- Holds a planetary reducer on a gantry carriage, and lets its pinion be set to a rack and then locked.
- Reducer: 120 mm square flange; spigot 110 mm in diameter, 10 mm long; four plain 9 mm holes on a 130 mm circle, with room for nuts behind.
- Carriage plate: flat, with six M6 threads about the pinion's axis, three columns 43 mm apart and two rows 164 mm apart.
- Adjustment is toward the rack, across the rows. The pinion comes in 5 mm out of mesh.
- Two M5 draw screws, 43 mm apart, pull from a bar on the rack side, 6 mm off the carriage plate.
- Peak pinion force: 2.1 kN along the rack and 0.8 kN away from it.
- 100 needed yearly.

The six screws must clear the 120 mm reducer flange wherever the plate stands, which makes it long: 120 x 192 mm. Their slots are 19 x 7 mm and give 6.5 mm each way, enough for the 5 mm that the drive comes in out of mesh.

At 12 mm thick it takes the whole 10 mm spigot and leaves the M5 draw threads in the middle of the edge. Those are 13 mm deep and pass between the slots. The bore is 110.05 mm, a close slip fit, which leaves 5 mm of plate at each side.

The reducer's screws enter from the carriage side, so their holes are countersunk there and the plate lies flat. Once set, six M6 screws at about 10 kN hold 9 kN by friction, against 2.2 kN.

Milling S235 gives the bore and flat faces in simple set-ups. Zinc plating keeps the sliding face free of paint.

The model, in build123d:

```python
"""X drive plate."""

import math
from build123d import *

PITCH = {3: 0.5, 4: 0.7, 5: 0.8, 6: 1, 8: 1.25, 10: 1.5, 12: 1.75, 16: 2}
CORE = {4: 3.3, 5: 4.2, 6: 5, 8: 6.8, 10: 8.5, 12: 10.2, 16: 14}  # tap drills
CLEAR = {4: 4.5, 5: 5.5, 6: 6.6, 8: 9, 10: 11}
CSK_D = 18  # seat of an ISO 10642 M8 head
RUN_OUT = 4  # pitches drilled past a blind thread
EDGE_THREAD = {5: 13, 6: 14, 8: 17, 10: 24}
LEAD_IN = 0.5


def grid(dx, dy, x=0, y=0):
    return [(x + i * dx / 2, y + j * dy / 2) for i in (-1, 1) for j in (-1, 1)]


def row(middle, pitch, count):
    return [middle + (k - (count - 1) / 2) * pitch for k in range(count)]


X_MOUNT = dict(size=(120, 192), rows=164, pitch=43, slot=19, angle=90, draw=43, bar=56, bar_holes=16)
MOUNT_T = 12
MOUNT_SLOT = 7


def mount_screws(mount, x=0, y=0):
    return [(x + u, y + v) for u in row(0, mount["pitch"], 3) for v in row(0, mount["rows"], 2)]


SPIGOT_D = 110
REDUCER_PCD = 130
REDUCER_SQUARE = REDUCER_PCD / math.sqrt(2)
SPIGOT_SEAT = SPIGOT_D + 0.05  # milled round with play, not bored H7
RIGHT = (1, 0, 0)
REAR = (0, 1, 0)
UP = (0, 0, 1)
DOWN = (0, 0, -1)


def facing(at, way, x=None):
    """A place whose z points that way."""
    return Location(Plane(at, x_dir=x or (RIGHT if way[0] == 0 else REAR), z_dir=way))


def on_face(points, z, way=UP):
    return Locations(*[facing((x, y, z), way) for x, y in points])


def blind_thread(d, depth):
    Hole(d / 2, depth)
    Hole(CORE[d] / 2, depth + RUN_OUT * PITCH[d])


def draw_points(mount):
    """The draw screws' holes in the edge that faces the rack, and their way out."""
    w, h = mount["size"]
    spots = row(0, mount["draw"], 2)
    return ([(u, h / 2, MOUNT_T / 2) for u in spots], REAR) if mount["angle"] else ([(w / 2, u, MOUNT_T / 2) for u in spots], RIGHT)


mount = X_MOUNT

points, way = draw_points(mount)
with BuildPart() as plate:
    with BuildSketch():
        Rectangle(*mount["size"])
        with Locations(*mount_screws(mount)):
            SlotOverall(mount["slot"], MOUNT_SLOT, rotation=mount["angle"], mode=Mode.SUBTRACT)
    extrude(amount=MOUNT_T)
    with on_face([(0, 0)], MOUNT_T):
        CounterSinkHole(SPIGOT_SEAT / 2, SPIGOT_SEAT / 2 + LEAD_IN, None, 90)
    with on_face(grid(REDUCER_SQUARE, REDUCER_SQUARE), 0, DOWN):
        CounterSinkHole(CLEAR[8] / 2, CSK_D / 2, None, 90)
    with Locations(*[facing(p, way) for p in points]):
        blind_thread(5, EDGE_THREAD[5])

result = plate.part
```
